Fixed half of a drone arm's fold joint. Datum: tube axis at the fold; x outboard, z up.

- Inboard: carbon tube, 40 mm outside, 37 mm bore, ending at x = -4.
- Outboard: a 40 mm tube from x = 2. Its leaf has a knuckle 46 mm high and 15 mm across on a vertical 6 mm shoulder screw at y = -31, and swings 111.5° toward -y.
- Lock nut: 50 x 5 mm trapezoidal thread, 1.5 mm deep, x = 18 to 50; then a cone, radius 23.3 mm at x = 59, falling 0.15 per mm. The leaf carries the -y half of both.
- Stow clip: 47 mm high, 12 mm thick, on an M4 screw at (3, 41); turns 38.5°.
- Accessory antenna: 10 mm hole on top at x = -47.
- Load: 216 N up at x = 525.
- Rain, -10 to 40 °C. 6,000 a year.

Lift puts 113 N m through the fold, so the fixed half must reach past it and support the outer tube. One PA6-GF30 moulding combines sleeve, hinge ears, clip jaw and that support.

The sleeve covers the last 71 mm of the inboard tube. Its bore is milled to 40.1 mm, which removes the mould's draft and leaves an even glue line; eight rivet holes back up the bond. A ring with a 37 mm bore stops the tube at x = -4.

On the +y side a half shell runs on to x = 67, with the half thread and cone outside. If it carried all the moment, it would see about 34 MPa at the full wall and 50 MPa at the first thread root, against some 110 MPa for the moist material.

Two ears hold the knuckle. Their 6 mm bores are reamed, so the pivot shares the moment. Pockets and cored roots keep the walls even. The clip jaw's walls stop the clip at both ends of its turn.

CAD program (CadQuery, mm):

```python
"""Hinge body."""

from math import cos, radians, sin, tan
import cadquery as cq

FOLD_Y = -31
TUBE_D, TUBE_BORE = 40, 37  # the standard 40 mm drone arm tube
TUBE_R = TUBE_D / 2
BOND = 0.1  # glue line, on the diameter
DRAFT = 0.7
SLEEVE_R, SLEEVE_START, STUB_END = 23.2, -75, -4
RIVET_D, RIVET_X = 4, (-64, -30)
PAD_D = 15
PAD_X = -47
PAD_Z = 23.3
PAD_HOLE = 10
PIVOT_D = 6
BLOCK_BACK, BLOCK_FRONT, BLOCK_HALF, JAW_HALF = -22, 11.5, 28.4, 23.2
BLOCK_SLOT, JAW_BACK, BLOCK_BLEND = (-19.2, -16), -14, 0.9
EAR_CORE_WALL = 1  # stands between the cored root of each ear and the block's shoulder
GUSSET_X, GUSSET_T = -24, 2  # runs from the sleeve up to the ears
EAR_R = 11
THREAD_D = 50
THREAD_PITCH = 5
THREAD_DEPTH = 1.5
THREAD_CREST = 2
THREAD_FLANK = 15
THREAD_START, THREAD_END = 18, 50
CONE_X, CONE_R, CONE_SLOPE = 59, 23.3, 0.15  # the nut seats on this cone, and wedges both shells onto the tube
SHELL_GAP = 1.5
CRADLE_END = 67
CLIP_AT = (3, 41)
CLIP_T = 12
CLIP_EAR_Y = 48
CLIP_BACK = -8
CLIP_RAMP = (2.7, 0.7)
SEAT = TUBE_R + BOND / 2


def polar(r, angle):
    return r * cos(radians(angle)), r * sin(radians(angle))


def pitched(angle):
    return tan(radians(angle))


def lathe(profile):
    """Revolves a profile of (x, radius) points about X."""
    return cq.Workplane("XZ").polyline(profile).close().revolve(360, (0, 0, 0), (1, 0, 0))


def slot(back, front, half, y, depth):
    """A drafted slot that starts at y; a positive depth runs toward -y."""
    return (
        cq.Workplane("XZ", origin=(0, y, 0))
        .moveTo((back + front) / 2, 0)
        .rect(front - back, 2 * half)
        .extrude(depth, taper=DRAFT)
    )


def thread_turn(inner, outer, width):
    """One turn of the lock thread's trapezoid about Z; width is taken at the outer radius."""
    near = width / 2 - (outer - inner) * pitched(THREAD_FLANK)
    path = cq.Wire.makeHelix(THREAD_PITCH, THREAD_PITCH, outer)
    return (
        cq.Workplane("XZ")
        .polyline([(inner, -near), (outer, -width / 2), (outer, width / 2), (inner, near)])
        .close()
        .sweep(cq.Workplane(obj=path), isFrenet=True)
        .val()
    )


def cone_r(x):
    """The locking cone's radius at a station."""
    return CONE_R - (x - CONE_X) * CONE_SLOPE


def half_shell(start, end):
    """Half of the split lock thread, lying on the tube toward +y."""
    crest, root = THREAD_D / 2, THREAD_D / 2 - THREAD_DEPTH
    over, blend = 0.5, BLOCK_BLEND
    groove = thread_turn(root, crest + over, THREAD_PITCH - THREAD_CREST + 2 * over * pitched(THREAD_FLANK))
    shell = lathe([
        (start, SEAT), (end, SEAT), (end, cone_r(end) - 0.4), (end - 0.5, cone_r(end - 0.5)),
        (CONE_X, CONE_R), (THREAD_END + 2, CONE_R), (THREAD_END, crest),
        (BLOCK_FRONT + blend, crest), (BLOCK_FRONT + blend / 3, crest + blend / 3),
        (BLOCK_FRONT, crest + blend), (start, crest + blend),
    ])
    shell = shell.intersect(
        cq.Workplane("XY", origin=(start - 1, SHELL_GAP, -THREAD_D))
        .box(end - start + 2, THREAD_D - SHELL_GAP, 2 * THREAD_D, centered=False)
    )
    for x in range(THREAD_START, THREAD_END + THREAD_PITCH, THREAD_PITCH):
        place = cq.Location(cq.Plane((x, 0, 0), (0, 0, 1), (1, 0, 0)))
        shell = shell.cut(cq.Workplane(obj=groove.moved(place)))
    return shell


lean, ear_y = pitched(DRAFT), FOLD_Y - EAR_R
clip_wall = CLIP_AT[0] - CLIP_T / 2

hinge = (
    cq.Workplane("XY", origin=(0, 0, -BLOCK_HALF))
    .polyline([
        (BLOCK_FRONT, 0), (BLOCK_FRONT - CLIP_EAR_Y * lean, CLIP_EAR_Y),
        (CLIP_BACK + CLIP_EAR_Y * lean, CLIP_EAR_Y), (CLIP_BACK, 0),
        (BLOCK_BACK, 0), (BLOCK_BACK - ear_y * lean, ear_y), (BLOCK_FRONT + ear_y * lean, ear_y),
    ])
    .close()
    .extrude(2 * BLOCK_HALF)
)
hinge = hinge.edges(cq.selectors.NearestToPointSelector((BLOCK_FRONT + ear_y * lean, ear_y, 0))).fillet(EAR_R)
hinge = hinge.edges(cq.selectors.NearestToPointSelector((BLOCK_FRONT - CLIP_EAR_Y * lean, CLIP_EAR_Y, 0))).fillet(7)

# Jaw for the leaf's knuckle, and a slot behind its rib
jaw = JAW_HALF - ear_y * lean
for back, front in ((JAW_BACK, 20), BLOCK_SLOT):
    hinge = hinge.cut(slot(back, front, jaw, ear_y, ear_y))

# Jaw for the stow clip; its front wall stops the closed clip, its back wall the open clip
jaw = JAW_HALF + CLIP_EAR_Y * lean
hinge = hinge.cut(slot(clip_wall - 0.05, BLOCK_FRONT - 3, jaw, CLIP_EAR_Y, CLIP_EAR_Y - 3))
hinge = hinge.cut(slot(0, 20, jaw, CLIP_EAR_Y, CLIP_EAR_Y - CLIP_AT[1] + CLIP_T / 2))
ramp, rise = CLIP_RAMP
for s in (1, -1):
    hinge = hinge.cut(
        cq.Workplane("YZ", origin=(clip_wall + 1, 0, 0))
        .polyline([
            (CLIP_EAR_Y - ramp, s * (jaw - ramp * lean)),
            (CLIP_EAR_Y, s * (jaw + rise)),
            (CLIP_EAR_Y, s * (jaw - 1)),
        ])
        .close()
        .extrude(BLOCK_FRONT - clip_wall)
    )

# Ribs fan out from the pivot on both ears
root = [
    (JAW_BACK, -3.6), (9, -3.6), (9, 5), (CLIP_BACK + 1.8, 5),
    (CLIP_BACK + 1.8, -EAR_CORE_WALL), (JAW_BACK, -EAR_CORE_WALL),
]
core = cq.Sketch().polygon(root + root[:1]).vertices().fillet(1.2)
for s in (1, -1):
    for first, last, far in ((66, 88, 24), (97, 119, 26), (128, 150, 22), (159, 181, 18), (190, 205, 18)):
        pocket = [polar(r, a) for r, a in ((8, first + 3), (far, first), (far, last), (8, last - 3))]
        hinge = hinge.cut(
            cq.Workplane("XY", origin=(0, FOLD_Y, s * BLOCK_HALF)).polyline(pocket).close().extrude(-s * 1.6)
        )
    # cores the root of the ears
    hinge = hinge.cut(
        cq.Workplane("XY", origin=(0, 0, s * BLOCK_HALF)).placeSketch(core).extrude(-s * 3.2, taper=3)
    )

hinge = hinge.union(cq.Workplane("YZ", origin=(SLEEVE_START, 0, 0)).circle(SLEEVE_R).extrude(-SLEEVE_START))
# the sleeve's wall runs on into the half shell
hinge = hinge.union(
    cq.Workplane("YZ")
    .moveTo(0, -SLEEVE_R)
    .threePointArc((SLEEVE_R, 0), (0, SLEEVE_R))
    .close()
    .extrude(BLOCK_FRONT)
)
for s in (1, -1):
    hinge = hinge.union(
        cq.Workplane("XZ")
        .polyline([
            (GUSSET_X, s * (SLEEVE_R - 1)),
            (CLIP_BACK + 1, s * (SLEEVE_R - 1)),
            (CLIP_BACK + 1, s * (BLOCK_HALF - 0.5)),
        ])
        .close()
        .extrude(-GUSSET_T)
    )
hinge = hinge.union(
    cq.Workplane("XY", origin=(PAD_X, 0, TUBE_R)).circle(PAD_D / 2).extrude(PAD_Z - TUBE_R, taper=5)
)

# Tube seat with a lead-in, the stub's stop, and the cradle
hinge = hinge.cut(lathe([
    (SLEEVE_START, 0), (SLEEVE_START, SEAT + 0.5), (SLEEVE_START + 0.5, SEAT), (STUB_END, SEAT),
    (STUB_END, TUBE_BORE / 2), (0, TUBE_BORE / 2), (0, SEAT), (CRADLE_END, SEAT), (CRADLE_END, 0),
]))
hinge = hinge.union(half_shell(BLOCK_FRONT - 2, CRADLE_END))

# Pivot, pad, clip and rivet holes
hinge = hinge.cut(cq.Workplane("XY").moveTo(0, FOLD_Y).circle(PIVOT_D / 2).extrude(BLOCK_HALF, both=True))
hinge = hinge.cut(cq.Workplane("XY").moveTo(PAD_X, 0).circle(PAD_HOLE / 2).extrude(PAD_Z))
hinge = hinge.cut(cq.Workplane("XY").moveTo(*CLIP_AT).circle(4.2 / 2).extrude(BLOCK_HALF, both=True))
for plane in ("XY", "XZ"):
    hinge = hinge.cut(
        cq.Workplane(plane)
        .pushPoints([(x, 0) for x in RIVET_X])
        .circle((RIVET_D + 0.1) / 2)
        .extrude(SLEEVE_R + 1, both=True)
    )

result = hinge
```
